This is the floor plate of a 1,600 kg battery vehicle with a robot arm; the frame stands on it and the running gear hangs from it. Measure x rearward from the arm's turning axis and y from the centreline. Its underside lies 145 above the floor. Walls 20 thick stand on it at y ±318 to 338. Drive wheels, 250 across, at y ±350 to 420, rise through it about an axle at x 715, 125 above the floor; their 100 square motors reach in to y ±30. Castor mounts move through it at x −165 and 1,200. Jacks with 46 mm bodies at x −200 and 1,062, y ±430, each push up with 12.4 kN at worst; a separate rib backs the front pair. Bumpers leave x −262 to 1,342 and y ±477. Units and covers screw on with M5 to M16. Ballast 80 thick is bolted flat against its underside from x 870 to 1,320 and y ±225, and M16 eye bolts at x 1,300, y ±205 lift the tail. We need 20 a year, for dry indoor use.

Everything meets at this plate, so it is one piece of 25 mm S235, cut by laser, then drilled and tapped. At that thickness the threads go straight into it: an M10 gets 2 diameters and an M16 1.25, with no nuts to reach from below.

It measures 1,598 by 940, with the corners cut off at 25. Each drive well is T-shaped: 264 long around the 250 wheel, and only 140 around the motor. It runs out to y 452, so a wheel can be drawn 32 sideways. At the axle this leaves just a 48 strip in the middle and 18 at each edge, so the welded walls have to carry the bending there.

Beside a rear jack the plate is 273 wide between well and castor window, but the jack stands only 58 from the window. It is 92 outside the wall, so at 45° its load spreads over 58 + 92 = 150 of that width: 6 × 12,400 × 92 / (150 × 25²) = 73 MPa, a third of the 225 at which this steel yields.

The lifting holes at the tail don't work with the ballast as it is. An M16 eye bolt to DIN 580 has a 27 shank, and the flat ballast closes the hole at 25, so the collar stops 2 short of its seat and a slanting sling would bend the shank. The ballast's designer is therefore asked for a pocket 20 across and 5 deep under each of the two holes, which leaves 3 below the shank. Until both are cut, the tail must not be lifted by these holes.

CAD program (CadQuery, mm):

```python
"""Main plate."""

import cadquery as cq


def grid(firsts, seconds):
    return [(a, b) for a in firsts for b in seconds]


def both(size, middle=0):
    return middle - size, middle + size


NOSE_X = -265
TAIL_X = 1345
PLATE_X, PLATE_Y, PLATE_Z = (-260, 1338), 470, (145, 170)
REAR_LIFTING_HOLES = grid([1300], both(205))  # for M16 eye bolts, under the rear cover; their shanks need a pocket in the ballast
BALLAST_BOLTS = grid((920, 1270), both(185))
FRAME_EARTH = (300, -40)
AXLE_X = 715
WELL_HALF, WELL_Y = 132, 452  # wide enough to draw a wheel off its hub
SEAT_Y = (262, 302)
PIVOT = (895, 100)
ROCKER_WINDOW = (1030, 1120, 1285)
BLOCK_Y = (232, 400)
BLOCK_T = 25
BLOCK_SCREWS = both(29)
CASTOR_X = (-165, 1200)
CASTOR_Y = (262, 375)
CASTOR_PLATE = (67, 62)
PAD_Y = (SEAT_Y[1] - CASTOR_Y[1], CASTOR_PLATE[1] + 3)
SWING_T = 60
SWING_LAND = (90, 140)
SWING_GAP = 6
SWING_BLOCK = 35
JACK_X = (-200, 1062)
JACK_Y = 430
JACK_HOLE = 48
JACKS = grid(JACK_X, both(JACK_Y))
JACK_SCREWS = grid(both(38), both(22))
JACK_LEADS = [(-40, 280), (975, 362)]
BAND_T = 3
BAND_SEAMS = (170, 607, 824)
CAP_Y = 462
TAB_Y = 80
FRONT_CAP_SCREWS = [(-235, 365), (-110, 440), (130, 440)]
REAR_CAP_SCREWS = [(880, CAP_Y), (1200, CAP_Y), (1315, 280)]
SKIRT_SCREWS, WHEEL_SKIRT_SCREWS = both(170), both(75)
TAB_SCREWS, TAB_REACH = both(22), 18
EDGE_LEAD = (1315, 245)
MIDDLE_SCREWS = grid((365, 505), both(288))
REAR_SCANNER_AT = (1312, 0)
END_SCANNER_SCREWS = both(16)
SCANNER_STAND = 46
PLATE_UNITS = {  # length, width, centre
    "Inverter": (130, 420, (445, 0)),
    "Vacuum pump": (170, 330, (1150, -88)),
    "Vacuum tank": (170, 170, (1150, 168)),
}
UNIT_EAR = 9


def either_side(points):
    """A half outline closed by its image across the second axis."""
    return [*points, *((-p, q) for p, q in points[::-1])]


def sides(points):
    return [(x, y * s) for x, y in points for s in (1, -1)]


def spread(centres, points):
    return [(x + p, y + q) for x, y in centres for p, q in points]


def unit_screws():
    return [
        point
        for length, width, at in PLATE_UNITS.values()
        for point in spread([at], grid(both(length / 2 + UNIT_EAR), both(width / 2 - 15)))
    ]


def skirt_middles():
    return [(a + b) / 2 for a, b in zip(BAND_SEAMS, BAND_SEAMS[1:])]


def tab_places():
    return [NOSE_X + BAND_T + TAB_REACH, TAIL_X - BAND_T - TAB_REACH]


def swing_blocks():
    return both(SWING_BLOCK + BLOCK_T / 2, CASTOR_X[0])


def block_screws():
    return sides(grid([PIVOT[0] + p for p in BLOCK_SCREWS], [y + BLOCK_T / 2 for y in BLOCK_Y])) + grid(swing_blocks(), BLOCK_SCREWS)


def rear_scanner_screws():
    return grid([REAR_SCANNER_AT[0] - SCANNER_STAND], END_SCANNER_SCREWS)


(front, rear), (under, top), t = PLATE_X, PLATE_Z, PLATE_Z[1] - PLATE_Z[0]


def opening(points, radius, x=0):
    """A round-cornered cutter through the plate, on both sides of the middle."""
    half = (
        cq.Workplane("XY", origin=(x, 0, under))
        .polyline(points).close()
        .extrude(t)
        .edges("|Z").fillet(radius)
    )
    return half.union(half.mirror("XZ"))


plate = (
    cq.Workplane("XY", origin=((front + rear) / 2, 0, under))
    .rect(rear - front, 2 * PLATE_Y)
    .extrude(t)
    .edges("|Z").chamfer(25)
)

well = [(-70, 24), (70, 24), (70, 235), (WELL_HALF, 235), (WELL_HALF, WELL_Y), (-WELL_HALF, WELL_Y), (-WELL_HALF, 235), (-70, 235)]
plate = plate.cut(opening(well, 12, AXLE_X))

(neck, pad, end), inner, step, outer = ROCKER_WINDOW, SEAT_Y[0] - 7, SEAT_Y[1] + 8, CASTOR_Y[1] + CASTOR_PLATE[1] + 10
window = [(neck, inner), (end, inner), (end, outer), (pad, outer), (pad, step), (neck, step)]
plate = plate.cut(opening(window, 6))

neck, pad, (inner, outer) = SWING_T / 2 + SWING_GAP, CASTOR_PLATE[0] + SWING_GAP, (CASTOR_Y[0] + y for y in PAD_Y)
window = [(neck, SWING_LAND[1] + 10), (neck, inner - SWING_GAP), (pad, inner - SWING_GAP), (pad, outer + SWING_GAP)]
plate = plate.cut(opening(either_side(window), 6, CASTOR_X[0]))

skirts = [(x + p, CAP_Y) for x, holes in zip(skirt_middles(), (SKIRT_SCREWS, WHEEL_SKIRT_SCREWS)) for p in holes]
tabs = [(x, TAB_Y + q) for x in tab_places() for q in TAB_SCREWS]
holes = [
    (10, block_screws()),
    (JACK_HOLE, JACKS),
    (8, spread(JACKS, JACK_SCREWS)),
    (20, [*sides(JACK_LEADS), EDGE_LEAD]),
    (5, sides(FRONT_CAP_SCREWS + REAR_CAP_SCREWS + skirts + tabs) + MIDDLE_SCREWS),
    (6, [FRAME_EARTH]),
    (16, BALLAST_BOLTS + REAR_LIFTING_HOLES),
    (8, unit_screws()),
    (5, rear_scanner_screws()),
]
for d, points in holes:
    plate = plate.faces(">Z").workplane(origin=(0, 0, top)).pushPoints(points).hole(d)

result = plate
```
